An inflatable aircraft float has a hollow in its top for the pilot's seat. Pressure wants to push that hollow out. Your part is an inner wall across the float that holds the hollow's skin down to the bottom skin.

Heights are from the float's underside. At your station the inside is about 605 mm wide at a height of 260 mm and 593 at 185, with a flat roof at 303. Below 80 mm, creases for two frame tubes, 251 mm to each side, narrow it. The wall is taped to the skin all round, with 15 mm laps.

It holds the roof over 172 mm of the float's length, at up to 0.2 bar. Air must pass freely from one side to the other, since both share one valve. The float is folded for fitting and may get damp inside. 100 a year.

Pressure loads this wall in pure tension, so cloth does the job and still folds. I take coated fabric 0.5 mm thick, which bonds to the same tape as the skin. A laser cuts outline and openings in one pass and seals the edges against fraying. The coating must be polyurethane for that: PVC, which is common on boat cloth, gives off hydrogen chloride under a laser, which harms lungs and machine.

The outline follows the float's inside, creases included, so that the wall neither puckers nor pulls the skin in.

For the air I cut three round windows of 110 mm, 140 mm apart, in a row 185 mm up. Round ones have no corner from which a tear can start. They lie well inside the taped edge.

The row is the weakest line. The roof pulls with 0.02 × 172 × 593 = 2,040 N, and 593 − 330 = 263 mm of cloth remain. That is 8 N per mm on average. The 30 mm strips between the windows get more, since each takes the pull of 140 mm of roof: 0.02 × 172 × 140 / 30 = 16 N per mm. Such cloth bears about 50, three times as much.

CAD program (CadQuery, mm):

```python
"""Rear saddle tie. It is drawn lying flat: x runs across the float, y up from the float's underside, and z through the cloth."""

import math
import cadquery as cq

SIDE_BEARING = 46
SIDE_KEEL = 362
SKIN_T, BULKHEAD_T, WIDEST_Z = 1, 0.5, 260
FLOAT_OUTLINE = [(0, -1315), (135, -1215), (270, -960), (362, -680), (345, -450), (258, -300), (296, -150), (306, 0), (296, 150), (258, 300), (330, 430), (335, 580), (276, 765), (142, 905), (0, 940)]
BOTTOM_LINES = [(WIDEST_Z, 1, 1, 1, 0), (185, 0.98, 0.94, 1, 10), (110, 0.92, 0.84, 0.96, 25), (50, 0.78, 0.72, 0.84, 45), (15, 0.6, 0.58, 0.66, 65), (0, 0.42, 0.42, 0.46, 80)]
TOP_LINES = [(WIDEST_Z, 1, 1, 1, 0), (310, 0.97, 1, 0.96, -8), (360, 0.88, 0.985, 0.9, -25), (392, 0.74, 0.96, 0.86, -50), (405, 0.58, 0.92, 0.82, -75)]
KEEL_GROOVE, GROOVE_FLANK = (28, 80), 35  # half width and height of its roof
SADDLE = [(-296, 425), (-276, 368), (85, 265), (165, 265), (250, 425)]
TAPE_T = 0.5
TIE_Y, TIE_WINDOW, TIE_WINDOWS = -55, 110, ((0, 185), 140, 3)  # windows: their middle, pitch and number


def sin(angle):
    return math.sin(math.radians(angle))


def cos(angle):
    return math.cos(math.radians(angle))


def tan(angle):
    return math.tan(math.radians(angle))


KEEL_X = SIDE_KEEL * cos(SIDE_BEARING)


def waterline(z, wide, bow, stern, slope, inset):
    """The float's outline at one height, inset square to the skin."""
    half = [cq.Vector(x * wide, y * (bow if y < 0 else stern), 0) for x, y in FLOAT_OUTLINE]
    points = half + [cq.Vector(-p.x, p.y, 0) for p in half[-2:0:-1]]
    inward = [cq.Vector(0, 0, 1).cross(points[(i + 1) % len(points)] - points[i - 1]).normalized() for i in range(len(points))]
    lift = cq.Vector(0, 0, z + inset * sin(slope))
    edge = cq.Edge.makeSpline(
        [p + n * (inset * cos(slope)) + lift for p, n in zip(points, inward)],
        periodic=True,
        parameters=list(range(len(points) + 1)),
    )
    return cq.Wire.assembleEdges([edge])


def keel_groove(grow):
    """The creases that the keel ring's sides press into the float, seen along the float."""
    half, roof = KEEL_GROOVE
    low, high = -10, roof + grow
    wide = lambda z: half + grow / cos(GROOVE_FLANK) + (roof - z) * tan(GROOVE_FLANK)
    return (
        cq.Workplane("XY")
        .polyline([(KEEL_X + wide(low), low), (KEEL_X + wide(high), high), (KEEL_X - wide(high), high), (KEEL_X - wide(low), low)])
        .close()
        .extrude(BULKHEAD_T, both=True)
        .mirror("YZ", union=True)
    )


def saddle(y, grow):
    """The room above the saddle's sloping floor at one station."""
    (y1, z1), (y2, z2) = SADDLE[1:3]
    slope = (z2 - z1) / (y2 - y1)
    floor = z1 + slope * (y - y1) - grow * math.hypot(1, slope)
    return cq.Workplane("XY", origin=(0, floor, 0)).box(1000, 200, 2 * BULKHEAD_T, centered=(True, False, True))


def bulkhead(y, inset=SKIN_T + TAPE_T):
    """A wall across the float, before any windows are cut."""
    across = cq.Face.makePlane(2000, 2000, cq.Vector(0, y, 0), cq.Vector(0, -1, 0))
    halves = []
    for lines in (BOTTOM_LINES, TOP_LINES):
        body = cq.Solid.makeLoft([waterline(*line, inset) for line in lines])
        halves += across.intersect(body).Faces()
    return (
        cq.Workplane("XZ", origin=(0, y, 0))
        .newObject(halves)
        .extrude(BULKHEAD_T / 2, both=True)
        .translate((0, -y, 0))
        .rotate((0, 0, 0), (1, 0, 0), -90)
        .cut(keel_groove(inset))
        .cut(saddle(y, inset))
    )


at, pitch, count = TIE_WINDOWS
windows = (
    cq.Workplane("XY")
    .center(*at)
    .rarray(pitch, 1, count, 1)
    .circle(TIE_WINDOW / 2)
    .extrude(BULKHEAD_T, both=True)
)

result = bulkhead(TIE_Y).cut(windows)
```
